A crop-spraying drone looks for obstacles with one radar in front and one behind. Each is carried by a level crossbar between the legs.

- Crossbar: 20 mm tube, free for 100 mm about its middle. At mid-length it has a 2.4 mm pilot hole through one wall, square to the radar's line of sight, for a 2.9 x 9.5 mm tapping screw. This hole fixes the aim at 15 degrees below level.
- Radar: 140 g, 22 mm deep, 100 mm along the bar, 82 mm across it. Its flat back has two M3 threads, 20 mm above and below its middle, 7 mm deep.
- Its back should stand between 30 and 45 mm from the bar's axis.
- Landing doubles the radar's weight, to about 3 N; rotor vibration is constant.
- The aim must not drift. Mud, spray, washing.
- 4,000 a year.

Three newtons ask for little strength; keeping the aim under vibration asks for stiffness and a positive lock. A moulding in PA6-GF30 gives both, and at 4,000 a year it costs less than machining.

A 30 mm long ring with a 20.1 mm bore grips the bar. It is slit at the back, where an M3 screw draws two ears together; ribs keep the nut from turning. Friction holds the bracket, and the tapping screw through the ring into the bar's pilot hole fixes the angle.

Two 2.5 mm webs lead from the ring to a plate 54 mm high and 3 mm thick, whose face is 38 mm from the bar's axis. The radar's screws lie 20 mm from the middle, outside webs and ring, so a driver reaches them straight from behind. The mould parts in the bracket's middle plane, with draft both ways and 1.2 mm coves in the corners. The cross holes are drilled afterwards.

With this draft alone, the plate's face would fall away by 0.16 mm from the middle to each end. Both radar screws would stand on that ridge, so the radar's flat back could rock 0.6 degrees to either side, and the aim could drift. The face is therefore moulded 0.5 mm proud and milled flat, parallel to the bore, at 38 mm from the bar's axis. The cut still takes 0.34 mm at the ends, so it cleans the whole face; the plate is 2.8 mm thick there.

The part in build123d (millimetres):

```python
"""Radar bracket."""

import math
from build123d import *

DEEP_DRAFT = 0.6
PIN_DRAFT = 0.5
WALL = 3
SHELL_COVE = 1.2
DRILL_POINT = 0.3  # diameters
CLEAR = {3: 3.4, 4: 4.5, 6: 6.6}  # ISO 273 clearance holes
SLIT = 1.6
EAR_HALF = 4.5
EAR_OUT = 9
GRIP_PLAY, LEAD_IN = 0.1, 0.6
TRAP_FLATS, TRAP_WALL, TRAP_HIGH = 5.7, 1.5, 1.8  # keeps an M3 nut from turning
GEAR_TUBE = 20
RADAR_OUT = 38
RADAR_SCREW = 20
FACE_STOCK = 0.5  # milled off the plate's drafted face
BRACKET_WIDE, BRACKET_FOOT = 30, 54
GEAR_BORE, GEAR_SLEEVE = GEAR_TUBE + GRIP_PLAY, GEAR_TUBE + 2 * WALL
FAR = 400  # past any piece
CUT = Mode.SUBTRACT


def tan(degrees):
    return math.tan(math.radians(degrees))


def box(x0, x1, y0, y1):
    return [(x0, y0), (x1, y0), (x1, y1), (x0, y1)]


def leftward(outline):
    """The outline, running counterclockwise."""
    area = sum(a[0] * b[1] - a[1] * b[0] for a, b in zip(outline, outline[1:] + outline[:1]))
    return outline if area > 0 else outline[::-1]


def prism(outline, z0, z1, draft=0, r=0, on=Plane.XY):
    """An outline drawn at z0 and extruded to z1; the draft narrows it on the way."""
    with BuildPart() as part:
        with BuildSketch() as sketch:
            Polygon(*leftward(outline), align=None)
            if r:
                fillet(sketch.vertices(), r)
        extrude(amount=abs(z1 - z0), taper=draft)
        if z1 < z0:
            mirror(about=Plane.XY, mode=Mode.REPLACE)
    return part.solid().moved(on.offset(z0).location)


def ridged(outline, half, r=0, on=Plane.XY):
    """An outline extruded both ways from the parting line, with draft."""
    return prism(outline, 0, half, DEEP_DRAFT, r, on).fuse(prism(outline, 0, -half, DEEP_DRAFT, r, on))


def post(d, z0, z1, draft=0, at=(0, 0), on=Plane.XY):
    """A round post of diameter d at z0; the draft narrows it toward z1."""
    base, high = Plane(origin=on.from_local_coords((*at, z0)), x_dir=on.x_dir, z_dir=on.z_dir * math.copysign(1, z1 - z0)), abs(z1 - z0)
    return Solid.make_cone(d / 2, d / 2 - high * tan(draft), high, base) if draft else Solid.make_cylinder(d / 2, high, base)


def barrel(d, half, at=(0, 0), on=Plane.XY):
    """A round boss with draft both ways from the parting line."""
    return post(d, 0, half, DEEP_DRAFT, at, on).fuse(post(d, 0, -half, DEEP_DRAFT, at, on))


def turned(profile, on=Plane.XY):
    """A section of (radius, height) points, revolved."""
    with BuildPart() as part:
        with BuildSketch(Plane.XZ):
            Polygon(*profile, align=None)
        revolve(axis=Axis.Z)
    return part.solid().moved(on.location)


def lead_bore(d, z0, z1, ends=2, at=(0, 0), on=Plane.XY):
    """A parallel bore with a lead-in at z0, or at both its ends."""
    r, ramp = d / 2, math.copysign(LEAD_IN, z1 - z0)
    far = [(r, z1 - ramp), (r + LEAD_IN, z1)] if ends == 2 else [(r, z1)]
    return turned([(0, z0), (r + LEAD_IN, z0), (r, z0 + ramp), *far, (0, z1)], Plane(on.location * Pos(*at)))


def inside_corners(part, over=2):
    """The edges in which two faces meet at an inside corner, folded by more than so many degrees."""
    sides, corners = {}, ShapeList()
    for face in part.faces():
        for edge in face.edges():
            sides.setdefault(edge, []).append(face)
    for edge, faces in sides.items():
        if len(faces) == 2 and edge.length > 0:
            left, right = (face.normal_at(edge @ 0.5) for face in faces)
            if left.cross(right).dot(edge % 0.5) < 0 and left.get_angle(right) > over:
                corners.append(edge)
    return corners


def nut_fence(x, half):
    """Two ribs along z beside a nut's flats, on the ear's face that looks toward -y."""
    return [ridged(box(x + s * TRAP_FLATS / 2, x + s * (TRAP_FLATS / 2 + TRAP_WALL), 1 - EAR_HALF, -EAR_HALF - TRAP_HIGH), half) for s in SIDES]


SIDES = (1, -1)  # the two directions along an axis


def drilled(holes):
    return [turned([(0, 0), (d / 2, 0), (d / 2, deep), (0, deep + DRILL_POINT * d)], Plane(origin=mouth, z_dir=along)) for mouth, along, d, deep in holes]


def moulded_radar_bracket():
    """z along the crossbar, x toward the radar."""
    r, half = GEAR_SLEEVE / 2, BRACKET_WIDE / 2
    with BuildPart() as bracket:
        add(barrel(GEAR_SLEEVE, half))
        add([ridged([(6, s * 8.5), (RADAR_OUT - 1, s * 8.5), (RADAR_OUT - 1, s * 11), (6, s * 11)], half) for s in SIDES])
        add(ridged(box(RADAR_OUT - WALL, RADAR_OUT + FACE_STOCK, -BRACKET_FOOT / 2, BRACKET_FOOT / 2), half))
        add(ridged(box(-r - EAR_OUT, 2 - r, -EAR_HALF, EAR_HALF), half))
        split(bisect_by=Plane.XY)
        fillet(inside_corners(bracket.part), SHELL_COVE)
        mirror(about=Plane.XY)
        add(nut_fence(-r - EAR_OUT / 2, half))
        add(lead_bore(GEAR_BORE, -half, half), mode=CUT)
        add([prism(box(-FAR, 0, -SLIT / 2 - 0.1, SLIT / 2 + 0.1), s * half, 0, PIN_DRAFT) for s in SIDES], mode=CUT)
    return bracket.part


BRACKET_HOLES = [((-GEAR_SLEEVE / 2 - EAR_OUT / 2, EAR_HALF, 0), (0, -1, 0), CLEAR[3], 2 * EAR_HALF + 2), ((0, GEAR_SLEEVE / 2, 0), (0, -1, 0), CLEAR[3], WALL + 2), *(((RADAR_OUT, s * RADAR_SCREW, 0), (-1, 0, 0), CLEAR[3], WALL + 2) for s in SIDES)]

with BuildPart() as bracket:
    add(moulded_radar_bracket())
    add(prism(box(RADAR_OUT, FAR, -FAR, FAR), -FAR, FAR), mode=CUT)  # the radar's seat is milled flat
    add(drilled(BRACKET_HOLES), mode=CUT)

result = bracket.part
```
